This box holds the 230 V controls of a parts washer, splash-proof to IP44, and 15 N of heater and pump hang from its sole; it stands in a tank's pocket, 258 mm wide, 84 mm high and 100 mm deep, with its open front 74 mm from the pocket's back wall, and lifts out by hand from two 16 mm holes in the 5 mm thick floor, 85 mm either side of the middle and 1.5 mm behind that front. From the middle of its open front (x to the right, depth backward), the sole takes M14 bushes at x = -48 and 72, M16 at -14, M20 at 23 and M4 at -74, all 49 mm deep; the roof takes M20 at (-60, 50), M10 at (-23, 40), M16 at (80, 48) and M4 at (96, 14), and the back an M12 fuse holder, 16 mm above the middle at x = -95. From x = -108 to 100 the pocket's floor is cut away from 26 mm deep backward, and its back wall too, which makes room for what hangs from the sole and for the fuse holder. A 250 x 80 mm lid is held by 3.5 mm tapping screws at 236 x 66 mm, and a 110 x 52 mm circuit board lies inside; 2,000 a year.

Mains parts inside call for a flame-retardant plastic, and catches, posts and seats for a moulding. So the box is injection-moulded in ABS V0: 250 x 80 x 70 mm, 3 mm thick, with 1 degree of draft.

Everything draws toward the open front or the back, so the mould needs no side cores. The holes in roof, sole and back are drilled in a jig, 0.3 mm over their threads.

Two flat arrows under the sole are the catches. Their necks are 15 mm wide, and their barbs reach 0.6 mm past each side of the 16 mm holes. The two arms spring together at a pull.

Posts in the corners take the lid's screws and are cored from behind to keep the wall even. The board stands on four posts, 6 mm off the back, with one prop under its terminals. Two shallow seats take adhesive tie mounts for the mains wires.

CAD program (CadQuery, mm):

```python
"""Control box. The origin is the middle of its open front: x to the right, y up, z out of the mouth, so depth runs along -z."""

import math

import cadquery as cq

DRAFT = 1
TANK_WALL = 5
BOX_Y = -42
CATCH_YS, CATCH_HOLE, CATCH_BARB, CATCH_L = (-85, 85), 16, 0.6, 24  # two arrow catches clip the box into its seat
BOX_L = 250
BOX_H = 80
BOX_D = 70
BOX_WALL = 3
BOX_CORNER = 6
BOX_MOUTH_X = 204
LID_SCREWS = (BOX_L - 14, BOX_H - 14)
BUSH_PLAY = 0.3
CORD_GLAND, RESET, LEAD_GLAND = (-60, 50), (-23, 40), (80, 48)  # on the roof: along, back from the mouth
CORD_CLAMP_AT = (96, 14)
FUSE_AT = (-95, 16)
BOARD_AT = (59, 1.5)
BOARD_LIFT = 6
BOARD_SCREWS, BOARD_PROP = [(-38.5, 22.5), (-3, -22), (51, 22), (51, -22)], (-42, -15)
MOUNT_W = 12.5
MOUNT_SEAT = 0.7
MOUNT_PLAY = 0.3
BACK_MOUNT, SOLE_MOUNT = (-36, 0), (-48, 27)  # hold the mains wires in the box
ROW_X, LEG_Y, PROBE_Y, SOCKET_Y = 155, -90, -56, -19
HEATER_RUNS = 6
HEATER_PITCH = 24
LEG_YS = (LEG_Y, LEG_Y + (HEATER_RUNS - 1) * HEATER_PITCH)
EARTH_Y = LEG_Y - 26


def turned(*outline):
    """A round body from its (r, z) outline."""
    return cq.Workplane("XZ").polyline(outline).close().revolve(360, (0, 0), (0, 1))


def cone(bottom, top, height):
    """It hangs down from z = 0."""
    return turned((0, 0), (top, 0), (bottom, -height), (0, -height))


def at_each(points, body):
    """The body at every point of a workplane."""
    return points.eachpoint(lambda loc: body.val().moved(loc))


def rounded(length, width, radius):
    return cq.Sketch().rect(length, width).vertices().fillet(radius)


# on the box's drafted walls, z outward, y toward its back
ROOF = cq.Location((0, BOX_H / 2, 0), (1, 0, 0), -90 - DRAFT)
SOLE = cq.Location((0, -BOX_H / 2, 0), (1, 0, 0), 90 + DRAFT) * cq.Location((0, 0, 0), (0, 0, 1), 180)
FUSE_IN_BOX = cq.Location((*FUSE_AT, -BOX_D))
SOLE_HOLES = [(LEG_YS[0], 14), (LEG_YS[1], 14), (PROBE_Y, 16), (SOCKET_Y, 20), (EARTH_Y, 4)]  # y in the product, thread
BOX_HOLES = [
    (ROOF * cq.Location((*at, 0)), d)
    for at, d in ((CORD_GLAND, 20), (RESET, 10), (LEAD_GLAND, 16), (CORD_CLAMP_AT, 4))
] + [(FUSE_IN_BOX, 12)]
BOX_HOLES += [(SOLE * cq.Location((BOX_Y - y, BOX_MOUTH_X - ROW_X, 0)), d) for y, d in SOLE_HOLES]
BOARD_IN_BOX = (*BOARD_AT, BOX_WALL + BOARD_LIFT - BOX_D)
BACK_SEAT = (*BACK_MOUNT, BOX_WALL - BOX_D - MOUNT_SEAT)
SOLE_SEAT = SOLE * cq.Location((*SOLE_MOUNT, -BOX_WALL), (1, 0, 0), 180)


def box_room(depth):
    """What the box and its lid leave free between their walls and corner posts, from z = 0 downward."""
    posts = (
        cq.Workplane()
        .rarray(BOX_L, BOX_H, 2, 2)
        .placeSketch(rounded(24, 24, 5))
        .extrude(-depth, taper=-DRAFT)
    )
    return (
        cq.Workplane()
        .rect(BOX_L - 2 * BOX_WALL, BOX_H - 2 * BOX_WALL)
        .extrude(-depth, taper=DRAFT)
        .cut(posts)
    )


def catch():
    """Its neck stands in a hole of the tank's seat; two barbed arms spring out under it, and let go at a pull."""
    r, under = CATCH_HOLE / 2 - 0.5, -TANK_WALL - 0.2
    half = [(r, 1), (r, -4), (2, -4), (2, 5 - CATCH_L), (3.2, 5 - CATCH_L), (r - 1.3, under), (r, under), (CATCH_HOLE / 2 + CATCH_BARB, under - 1.2),
            (4.5, 2 - CATCH_L), (2, -CATCH_L)]
    return cq.Workplane().polyline([(-x, y) for x, y in half] + half[::-1]).close().extrude(-BOX_WALL)


def mount_recess():
    w = MOUNT_W + MOUNT_PLAY
    top = w + 2 * (2 * MOUNT_SEAT) * math.tan(math.radians(20))
    return cq.Workplane().rect(w, w).workplane(offset=2 * MOUNT_SEAT).rect(top, top).loft(ruled=True)


def mount_fork():
    """The seat on the sole is open toward the mouth, and runs on to the back wall so that the core draws."""
    w = (MOUNT_W + MOUNT_PLAY) / 2
    half = [(w, -w), (w + 0.3, w), (w + 1.5, w), (w + 2.5, SOLE_MOUNT[1] + BOX_WALL / 2 - BOX_D)]
    return (
        cq.Workplane("XY", origin=(0, 0, -MOUNT_SEAT))
        .polyline([(-x, y) for x, y in half] + half[::-1])
        .close()
        .extrude(2 * MOUNT_SEAT)
    )


def box_moulding():
    box = (
        cq.Workplane()
        .placeSketch(rounded(BOX_L, BOX_H, BOX_CORNER))
        .extrude(-BOX_D, taper=DRAFT)
        .faces("<Z")
        .edges()
        .fillet(2)
        .cut(box_room(BOX_D - BOX_WALL))
    )
    for x in CATCH_YS:
        box = box.union(catch().translate((x, -BOX_H / 2, 0)))

    lid_screws = cq.Workplane().rarray(*LID_SCREWS, 2, 2)
    box = box.cut(at_each(lid_screws, cone(1.3, 1.45, 14)))
    core = turned((0, -16), (2.9, -16), (3.6, -BOX_D), (0, -BOX_D))
    box = box.cut(at_each(lid_screws, core))  # posts are cored from behind

    board_screws = cq.Workplane("XY", origin=BOARD_IN_BOX).pushPoints(BOARD_SCREWS)
    box = box.union(at_each(board_screws, cone(3.2, 3, BOARD_LIFT)))
    box = box.cut(at_each(board_screws, cone(1.1, 1.2, BOARD_LIFT + 1.5)))
    prop = cone(1.5, 1.3, BOARD_LIFT).translate(BOARD_IN_BOX).translate((*BOARD_PROP, 0))
    box = box.union(prop)  # under the terminals

    box = box.cut(mount_recess().translate(BACK_SEAT))
    return box.union(cq.Workplane(obj=mount_fork().val().moved(SOLE_SEAT)))


box = box_moulding()
for place, thread in BOX_HOLES:
    hole = cq.Workplane().circle((thread + BUSH_PLAY) / 2).extrude(1.5 * BOX_WALL, both=True)
    box = box.cut(cq.Workplane(obj=hole.val().moved(place)))

result = box
```
